- Splits a crane's oil among four cylinders at 90° round it, and locks their closing side when the supply fails.
- Datum: the centre of its foot, which stands on a plate with four M8 screws from below on a 60 mm pitch circle.
- Room: 105 mm high under a deck. It is slid in between cheeks 92 mm apart, under pin collars that hang down to 95.5 mm above the datum.
- Each cylinder takes two hoses with G1/4 fittings, 19 mm across flats, leaving straight toward it.
- Two G3/8 feed hoses arrive level at +45° and -45°, through gaps between brackets.
- The lock is a bought three-port counterbalance cartridge for cavity C-10-3, thread 7/8-14 UNF, piloted by the opening side.
- 20 l/min, up to 210 bar. Outdoors.
- 150 a year.

Eight outlets, two inlets and a cartridge must share one small body. At 150 a year, straight drillings in a sawn S355 block do it without a casting. The block is 80 mm square and 94 mm high, so it passes between the cheeks and under the collars.

Each face has two outlets, one 12 mm to one side at height 42, the other 22 mm to the other side at height 54. Each drilling runs on until it crosses the next face's. The four at one level thus join as a ring: the lower for opening, the upper for closing. 

Two corners are milled flat for the inlets, so the feed hoses enter straight. The cartridge lies at height 72, above both rings. Closing oil can reach its ring only through it, and a drilling from the opening ring pilots it. Four plugged risers link the levels.

The block is zinc plated, with the reamed cavity masked to keep its fits.

CAD program (CadQuery, mm):

```python
"""Distributor. Four drillings meet as the closing ring and four as the opening ring.

The closing inlet reaches its ring only through the holding valve; the opening inlet feeds its ring directly, and that ring pilots the valve."""

from math import dist, radians, tan
import cadquery as cq

TINES = 4
LEAD = 1  # lead-in chamfer
G14, G38 = (13.16, 1.337, 11.8), (16.66, 1.337, 15.25)
M8 = (8, 1.25, 6.8)
M10F = (10, 1, 9)
UNF78 = (22.23, 1.814, 20.5)  # 7/8-14 UNF
OIL_D = 6
BLOCK = 80
BLOCK_H, BLOCK_SCREWS = 94, 60  # height, and the screws' pitch circle
OPEN_OUTLET, CLOSE_OUTLET = (12, 42), (-22, 54)  # on each face: across, and over the block's foot
PORT_TAP, PORT_DRILL, RISER_D = 14, 16.5, 8
SCREW_TAP = 16
SCREW_DRILL = 20
INLET_ANGLES = (45, -45)  # closing, opening: each faces a gap between two brackets
INLET_Z, INLET_FACE, INLET_FLAT = 20, 44, 40  # height, seat from the centre line, and height of the corner's flat
PLUG_TAP = 11
PLUG_DRILL = 13
VALVE_Z, VALVE_SPOT = 72, (36, 8)
CAVITY_MOUTH, CAVITY_TAP, CAVITY_LEAD = (24, 15), 16, 20  # O-ring cone's diameter and angle, thread depth, lead-in angle
CAVITY_SEATS = ((19, 17.48, 21.6), (17.2, 15.88, 37.3))  # each lead-in's mouth, the reamed H8 seat, and where it begins
CAVITY_FLOOR = (15.6, 47.6, 49)  # left as drilled: diameter, from, to
PILOT_PORT, FEED_PORT = (5, 18.3), (OIL_D, 34)  # ports 3 and 2: diameter and depth
VALVE_FACE = BLOCK / 2 - VALVE_SPOT[1]


def turned(points):
    """A round piece about the z axis, from (diameter, z) corners of half its section."""
    return (
        cq.Workplane("XZ")
        .polyline([(d / 2, z) for d, z in points])
        .close()
        .revolve(360, (0, 0, 0), (0, 1, 0))
    )


def drilling(*steps, point=140):
    """The room of a stepped blind hole below z = 0, from (diameter, depth) steps; the last ends in a drill's point."""
    corners, top = [(0, 0)], 0
    for d, depth in steps:
        corners += [(d, -top), (d, -depth)]
        top = depth
    return turned(corners + [(0, -top - d / 2 / tan(radians(point / 2)))])


def radial(radius, z, angle=0, across=0):
    """A place on the side of a piece, its z axis pointing outward and its x axis down the piece."""
    return cq.Location((0, 0, 0), (0, 0, 1), angle) * cq.Location((radius, across, z), (0, 1, 0), 90)


def gallery_depth(outlet):
    """An outlet's drilling runs on until it has crossed the next face's."""
    return BLOCK / 2 + abs(outlet[0]) + OIL_D / 2 + LEAD


def cone(mouth, d, start, angle):
    """The two (diameter, depth) corners of a lead-in."""
    return [(mouth, start), (d, start + (mouth - d) / 2 / tan(radians(angle)))]


FEED_RISER = ((FEED_PORT[1] - VALVE_FACE, 0), [(RISER_D, CLOSE_OUTLET[1]), (FEED_PORT[0], VALVE_Z - CAVITY_SEATS[0][1] / 2 + LEAD)])
PILOT_RISER = ((PILOT_PORT[1] - VALVE_FACE, 0), [(RISER_D, INLET_Z), (PILOT_PORT[0], VALVE_Z - UNF78[2] / 2 + LEAD)])
OPEN_RISER = ((OPEN_OUTLET[0], -OPEN_OUTLET[0]), [(RISER_D, OPEN_OUTLET[1] + LEAD)])
CLOSE_RISER = ((-CLOSE_OUTLET[0], 0), [(RISER_D, BLOCK_H - CLOSE_OUTLET[1] + LEAD)])
FOOT_RISERS = (FEED_RISER, PILOT_RISER, OPEN_RISER)
INLET_DEPTHS = [INLET_FACE - dist(at, (0, 0)) + LEAD for at, _ in (FEED_RISER, OPEN_RISER)]
NOSE_DEPTH = VALVE_FACE + CLOSE_RISER[0][0] + LEAD


def riser(steps):
    """The room of a plugged riser below z = 0."""
    return drilling((M10F[0], PLUG_TAP), (M10F[2], PLUG_DRILL), *steps)


def valve_cavity():
    """The room of the C-10-3 cavity below its spot face. Each port opens in a wider step than the seal that passes it."""
    (spot_d, spot), (floor_d, floor_from, floor_to) = VALVE_SPOT, CAVITY_FLOOR
    first, second = CAVITY_SEATS
    corners = [(0, -spot), (spot_d, -spot), (spot_d, 0), *cone(CAVITY_MOUTH[0], UNF78[0], 0, CAVITY_MOUTH[1]),
               (UNF78[0], CAVITY_TAP), (UNF78[2], CAVITY_TAP), (UNF78[2], first[2]), *cone(*first, CAVITY_LEAD), (first[1], second[2]),
               *cone(*second, CAVITY_LEAD), (second[1], floor_from), (floor_d, floor_from), (floor_d, floor_to), (0, floor_to)]
    return turned([(d, -depth) for d, depth in corners]).union(drilling((RISER_D, NOSE_DEPTH)))


block = cq.Workplane("XY").box(BLOCK, BLOCK, BLOCK_H, centered=(True, True, False))

for outlet in (OPEN_OUTLET, CLOSE_OUTLET):
    port = drilling((G14[0], PORT_TAP), (G14[2], PORT_DRILL), (OIL_D, gallery_depth(outlet)))  # G1/4
    for i in range(TINES):
        block = block.cut(port.val().moved(radial(BLOCK / 2, outlet[1], i * 360 / TINES, outlet[0])))

for angle, depth in zip(INLET_ANGLES, INLET_DEPTHS):
    corner = (
        cq.Workplane("XY")
        .box(BLOCK, BLOCK, INLET_FLAT, centered=(False, True, False))
        .translate((INLET_FACE, 0, 0))
        .rotate((0, 0, 0), (0, 0, 1), angle)
    )
    inlet = drilling((G38[0], PORT_TAP), (G38[2], PORT_DRILL), (RISER_D, depth))  # G3/8
    block = block.cut(corner).cut(inlet.val().moved(radial(INLET_FACE, INLET_Z, angle)))

for at, steps in FOOT_RISERS:
    block = block.cut(riser(steps).rotate((0, 0, 0), (1, 0, 0), 180).translate((*at, 0)))
block = block.cut(riser(CLOSE_RISER[1]).translate((*CLOSE_RISER[0], BLOCK_H)))

block = block.cut(valve_cavity().val().moved(radial(VALVE_FACE, VALVE_Z, 180)))

screw = drilling((M8[0], SCREW_TAP), (M8[2], SCREW_DRILL)).rotate((0, 0, 0), (1, 0, 0), 180)
for x, y in ((1, 0), (0, 1), (-1, 0), (0, -1)):
    block = block.cut(screw.translate((x * BLOCK_SCREWS / 2, y * BLOCK_SCREWS / 2, 0)))

result = block
```
